- Joins a hand knob to a worm shaft through a slip clutch.
- Datum: outer face of the column that the shaft comes out of; distances outward along the shaft.
- Column: hole 15 mm across. A bush flange lies at −5.
- Shaft: 5.95 mm across, ends at 10, with a flat 2.5 from its axis, from 3 to 9.
- Clutch, from inside out: friction washer 12 across, inner face at 14.4; knob web with a 6 mm bore, free to turn; two disc springs; an end cap seated at 19.5, held by an M3 screw.
- The knob's rim starts at 12, with a recess 13 across.
- The hub must be removable with the knob fitted.
- Loads: springs press with 135 N; the clutch slips at 0.15 N m.
- Hands wet with solvent. 200 a year.

Every surface but the set screw's hole is round about one axis, so the hub is turned, then drilled and tapped across, in stainless steel because of the solvent. It is 22 mm long.

An 11 mm stem starts 2.5 mm inside the column's hole and has a 6 mm bore, 13.5 deep, for the shaft. An M2.5 set screw bears on the flat at 6 mm, in the open between column and knob, so a key reaches it with the knob in place. At slip it holds 0.15 / 0.0025 = 60 N.

The stem widens to a 12.8 mm collar, which backs the whole friction washer and still turns inside the 13 mm recess.

Beyond it a 5.95 mm spigot carries the knob's web. Its end at 19.5 mm is the cap's seat, so the spigot's length sets how far the springs are pressed, not the fitter. An M3 thread runs through it.

The part in build123d (millimetres):

```python
"""Knob hub, drawn with z outward from its inner end, which lies 2.5 inside the column's outer face.

KNOB_X0, KNOB_SET_X, KNOB_COLLAR_X, KNOB_END, WORM_X1, SPIGOT_END, WEB_X0 and WEB_X1 are measured from the column's middle, 25 inside that face.
"""

from build123d import *

UP = (0, 0, 1)
DOWN = (0, 0, -1)
RIGHT = (1, 0, 0)
LEAD_IN = 0.3
KNOB_STEM_D = 11
KNOB_COLLAR_D = 12.8
KNOB_COLLAR_X = 34
KNOB_END = 47
WORM_JOURNAL_D = 5.95
WORM_X1 = 35
SET_SCREW_D = 2.5
WORM_BUSH_BORE = 6
KNOB_X0, KNOB_SET_X = 22.5, 31
KNOB_BORE_L = WORM_X1 - KNOB_X0 + 1
DISC_H = 0.8
DISC_SQUEEZE = 0.25
CLUTCH_WEB = 2.4
FRICTION_T = 1.6
CLUTCH_CAP_T = 2.5
SPIGOT_END = KNOB_END - CLUTCH_CAP_T
WEB_X1 = SPIGOT_END - 2 * (DISC_H - DISC_SQUEEZE)
WEB_X0 = WEB_X1 - CLUTCH_WEB


def at(point, out=UP, x=None):
    """A place whose z axis points out of the face that it lies on."""
    return Location(Plane(origin=point, x_dir=x, z_dir=out))


def on(points, z, out=UP):
    return [at((x, y, z), out) for x, y in points]


def spun(*profile):
    """A solid of revolution about z, from (radius, z) corners."""
    with BuildPart() as solid:
        with BuildSketch(Plane.XZ):
            Polygon(*profile, align=None)
        revolve(axis=Axis.Z)
    return solid.part


def cut(places, form):
    with Locations(*places):
        add(form, mode=Mode.SUBTRACT)


def drill(places, d, depth):
    cut(places, spun((0, 0), (d / 2, 0), (d / 2, -depth), (0, -depth)))


stem, collar, spigot = KNOB_STEM_D / 2, KNOB_COLLAR_D / 2, WORM_JOURNAL_D / 2
step, face, length = [x - KNOB_X0 for x in (KNOB_COLLAR_X, WEB_X0 - FRICTION_T, SPIGOT_END)]
with BuildPart() as hub:
    add(spun((0, 0), (stem - LEAD_IN, 0), (stem, LEAD_IN), (stem, step), (collar, step + collar - stem), (collar, face), (spigot, face), (spigot, length - LEAD_IN), (spigot - LEAD_IN, length), (0, length)))
    drill(on([(0, 0)], 0, DOWN), WORM_BUSH_BORE, KNOB_BORE_L)
    drill(on([(0, 0)], length), 3, length - KNOB_BORE_L)
    drill([at((stem, 0, KNOB_SET_X - KNOB_X0), RIGHT)], SET_SCREW_D, stem)

result = hub.part
```
